Twelve lead-acid cells, each 93 x 158 mm, 330 mm high and 14.3 kg, stand in two rows of six in a carrier. This piece is the floor and the two short ends of the tray that holds them; flat plates 3 mm thick close the long sides. A crane with a lifting beam and two hooks sets the tray into a bay 576 x 331 mm at its mouth, with 420 mm of height. The cells' lower edges are rounded by 4 mm. Spilled acid is possible. 80 trays a year.

The cells cover 558 x 316 mm and weigh 172 kg. One strip of 3 mm S235, bent up at both ends, makes floor and ends without a seam between them. Hung by its ends alone, the floor would reach 1690 x 566/8/(324 x 3 x 3/6) = 246 MPa under the cells, more than the steel's yield of 235 MPa. So the side plates must be welded to floor and ends before the tray is lifted with cells in it: they hold the floor up, and their welds carry the load. It is 572 mm long outside, which leaves 8 mm for the cells and 2 mm to the bay at each end. The width of 324 mm takes the cells and both side plates with 2 mm over. The inside bend of 3 mm stays clear of the cells' rounded edges.

The ends are 330 mm high, and in the middle each rises another 50 mm as a tapered ear with a 26 mm hole for the hook. With the tray about 1.9 kN hangs on two ears. Above the hole 15 mm of sheet remain, so the shear is 950/(2 x 15 x 3) = 11 MPa. The ears are thin, so the lifting beam matters: slanting slings would bend them inward. Paint that resists acid covers the whole tray.

The part in FreeCAD (millimetres):

```python
"""Battery tray. Floor and ends, with an eye for the crane in each."""

import math
import FreeCAD as App
import Part
from FreeCAD import Vector

TRAY, TRAY_T = (572, 324, 330), 3
SIDES = (-1, 1)


def channel(width, height, t):
    """The section of a bent U in the XZ plane, with its back on z = 0."""
    x = width / 2
    inside, outside = t, 2 * t  # bend radii
    cx, cz = x - outside, outside

    def line(a, b):
        return Part.LineSegment(Vector(a[0], 0, a[1]), Vector(b[0], 0, b[1])).toShape()

    def bend(side, radius):
        d = radius * math.sqrt(0.5)
        return Part.Arc(
            Vector(side * (cx + radius), 0, cz),
            Vector(side * (cx + d), 0, cz - d),
            Vector(side * cx, 0, cz - radius),
        ).toShape()

    return Part.Face(Part.Wire([
        line((-x, height), (-x, cz)),
        bend(-1, outside),
        line((-cx, 0), (cx, 0)),
        bend(1, outside),
        line((x, cz), (x, height)),
        line((x, height), (x - t, height)),
        line((x - t, height), (x - t, cz)),
        bend(1, inside),
        line((cx, t), (-cx, t)),
        bend(-1, inside),
        line((-x + t, cz), (-x + t, height)),
        line((-x + t, height), (-x, height)),
    ]))


section = channel(TRAY[0], TRAY[2] + 50, TRAY_T)
section.translate(Vector(0, -TRAY[1] / 2, 0))
tray = section.extrude(Vector(0, TRAY[1], 0))

cuts = []
for side in SIDES:
    points = [
        Vector(-TRAY[0], side * y, TRAY[2] + z)
        for y, z in ((70, 0), (TRAY[1] / 2, 0), (TRAY[1] / 2, 50), (30, 50))
    ]
    corner = Part.Face(Part.makePolygon(points + points[:1]))
    cuts.append(corner.extrude(Vector(2 * TRAY[0], 0, 0)))
cuts.append(Part.makeCylinder(26 / 2, 2 * TRAY[0], Vector(-TRAY[0], 0, TRAY[2] + 22), Vector(1, 0, 0)))

result = tray.cut(cuts).removeSplitter()
Part.show(result)
```
